This part closes the top of a pipe crawler's hull to IP65 and carries a flat panel, 167.4 x 194.4 x 3 mm, flush with its top; 50 are needed a year. From the hull's front wall, its middle and the seam, the hull is 173 x 200 mm with R6 corners, and its rim stands 2.6 mm inside that outline and 11.5 mm above the seam, with a sponge cord 5.4 mm inside the outline that must be squeezed 1.1 mm. It must clear two 37 mm side bosses centred 180 back and 7.6 below the seam and a 4.7 mm screw head at 18 right, 3.5 up, and it is held by catch keepers, each on an M2 countersunk screw from inside the skirt, 55 either side in front, 7.1 up, and by M3 screws into hull lugs level with the seam, at 50 either side, 204.5 back, and 87.5 either side, 108 back, under a 0.3 kg payload.

The frame needs a skirt, a sealing face and four screw points in one piece. At 50 a year, sintered PA12 gives these without a mould, and paint finishes it.

The skirt is 2 mm thick, which leaves 0.6 mm to the hull's rim. Above the rim, a 3 mm ledge presses on the cord. The panel sits in a 3 mm recess over that ledge and overlaps it by 6.2 mm along the sides, so the bonded panel stiffens the ledge where the cord pushes up.

Two round cuts of 38 mm clear the side bosses by 0.5 mm. They end just below the sealing face, so the cord's track stays whole. A 5.6 mm slot clears the screw head in front.

The rear screws pass 5 mm lugs. The side screws pass pillars that reach down to the seam, with a pocket that sinks their heads level with the top.

The model, in FreeCAD:

```python
"""Lid frame. x runs across from the hull's middle, to the right as seen from the front, y back from its front wall, and z up from the ground, 60.5 below the seam."""

import math
import FreeCAD as App
import Part
from FreeCAD import Vector

SIDES = (-1, 1)
CLEAR = {2: 2.4, 2.5: 2.9, 3: 3.4, 4: 4.5, 5: 5.5}
HULL_W, HULL_L, HULL_R = 173, 200, 6
SEAM_Z = 60.5
RIM_Z = 72
LID_Z = 78
SKIRT = 2
SKIRT_GAP = 0.6
LID_EDGE_R = 2
UPSTAND = SKIRT + SKIRT_GAP
RIM_W = 5.6
CORD_D = 3
CORD_INSET, CORD_BEND_R = UPSTAND + RIM_W / 2, 3 * CORD_D  # the cord's centre line
PANEL_INSET = 2.5
PANEL_T = 3
LID_FLANGE = 9
LUG_X = 50
LUG_W = 12
LUG_OUT = 9
LID_LUG_H = 5
LUG_Y = HULL_L + LUG_OUT / 2
SIDE_LUG = (87.5, 108)
PILLAR_W = 6
HEAD_ROOM = 7
PITCH = 13.5
KNUCKLE_R = 2.5
PAD_T = 3
TREAD = KNUCKLE_R + PAD_T
TEETH = 22
PITCH_R = PITCH / 2 / math.sin(math.pi / TEETH)
DRIVE = (180, PITCH_R + TREAD)
DRIVE_BOSS_D = 37
CAMERA_X = 18
OPTICS_Z = 48.5
CAMERA_HOLES = 31
CAMERA_ZS = [OPTICS_Z + s * CAMERA_HOLES / 2 for s in SIDES]
CATCH_X = 55
KEEPER_SCREW_Z = 67.6


def hull_outline(inset, z, radius=None):
    """The hull's plan, moved in by inset."""
    r = radius or max(HULL_R - inset, 1)
    x = HULL_W / 2 - inset - r
    y0, y1 = inset + r, HULL_L - inset - r
    centres = [(x, y1), (-x, y1), (-x, y0), (x, y0)]
    arcs = [
        Part.makeCircle(r, Vector(cx, cy, z), Vector(0, 0, 1), 90 * i, 90 * (i + 1))
        for i, (cx, cy) in enumerate(centres)
    ]
    edges = []
    for arc, following in zip(arcs, arcs[1:] + arcs[:1]):
        edges += [arc, Part.makeLine(arc.Vertexes[-1].Point, following.Vertexes[0].Point)]
    return Part.Face(Part.Wire(edges))


def cord_outline(inset, z):
    """The same, with corners that follow the lid's cord."""
    return hull_outline(inset, z, CORD_BEND_R + CORD_INSET - inset)


SIDE_LUGS = [(s * SIDE_LUG[0], SIDE_LUG[1]) for s in SIDES]

frame = hull_outline(0, SEAM_Z).extrude(Vector(0, 0, LID_Z - SEAM_Z))
frame = frame.makeFillet(LID_EDGE_R, [e for e in frame.Edges if e.CenterOfMass.z > LID_Z - 0.1])
frame = frame.cut(hull_outline(SKIRT, SEAM_Z).extrude(Vector(0, 0, RIM_Z - SEAM_Z)))
frame = frame.cut(cord_outline(LID_FLANGE, RIM_Z).extrude(Vector(0, 0, LID_Z - RIM_Z)))
frame = frame.cut(hull_outline(PANEL_INSET, LID_Z - PANEL_T).extrude(Vector(0, 0, PANEL_T)))

# the skirt clears the drive bosses and the upper camera screw
frame = frame.cut(
    Part.makeCylinder(DRIVE_BOSS_D / 2 + 0.5, HULL_W, Vector(-HULL_W / 2, *DRIVE), Vector(1, 0, 0))
)
slot_r = 5.6 / 2
left, right = CAMERA_X - slot_r, CAMERA_X + slot_r
top = CAMERA_ZS[1]
arc = Part.Arc(Vector(left, 0, top), Vector(CAMERA_X, 0, top + slot_r), Vector(right, 0, top))
sides = Part.makePolygon([
    Vector(right, 0, top),
    Vector(right, 0, SEAM_Z - 1),
    Vector(left, 0, SEAM_Z - 1),
    Vector(left, 0, top),
])
slot = Part.Face(Part.Wire([arc.toShape()] + sides.Edges))
frame = frame.cut(slot.extrude(Vector(0, SKIRT, 0)))

for s in SIDES:
    screw = Vector(s * CATCH_X, SKIRT, KEEPER_SCREW_Z)
    frame = frame.cut(Part.makeCylinder(1.1, SKIRT, screw, Vector(0, -1, 0)))
    frame = frame.cut(Part.makeCone(2, 1.1, 2 - 1.1, screw, Vector(0, -1, 0)))

for s in SIDES:
    x = s * LUG_X
    frame = frame.fuse(
        Part.makeBox(LUG_W, LUG_OUT, LID_LUG_H, Vector(x - LUG_W / 2, HULL_L, SEAM_Z))
    )
    frame = frame.cut(Part.makeCylinder(CLEAR[3] / 2, LID_LUG_H, Vector(x, LUG_Y, SEAM_Z)))

for x, y in SIDE_LUGS:
    pillar = Part.makeBox(
        PILLAR_W, LUG_W, LID_Z - PANEL_T - SEAM_Z, Vector(x - PILLAR_W / 2, y - LUG_W / 2, SEAM_Z)
    )
    head = Part.makeBox(
        HEAD_ROOM + 1,
        HEAD_ROOM,
        PANEL_T,
        Vector(x - (HEAD_ROOM + 1) / 2, y - HEAD_ROOM / 2, LID_Z - PANEL_T),
    )
    frame = frame.fuse(pillar).cut(head)
    frame = frame.cut(Part.makeCylinder(CLEAR[3] / 2, LID_Z - SEAM_Z, Vector(x, y, SEAM_Z)))

result = frame.removeSplitter()
Part.show(result)
```
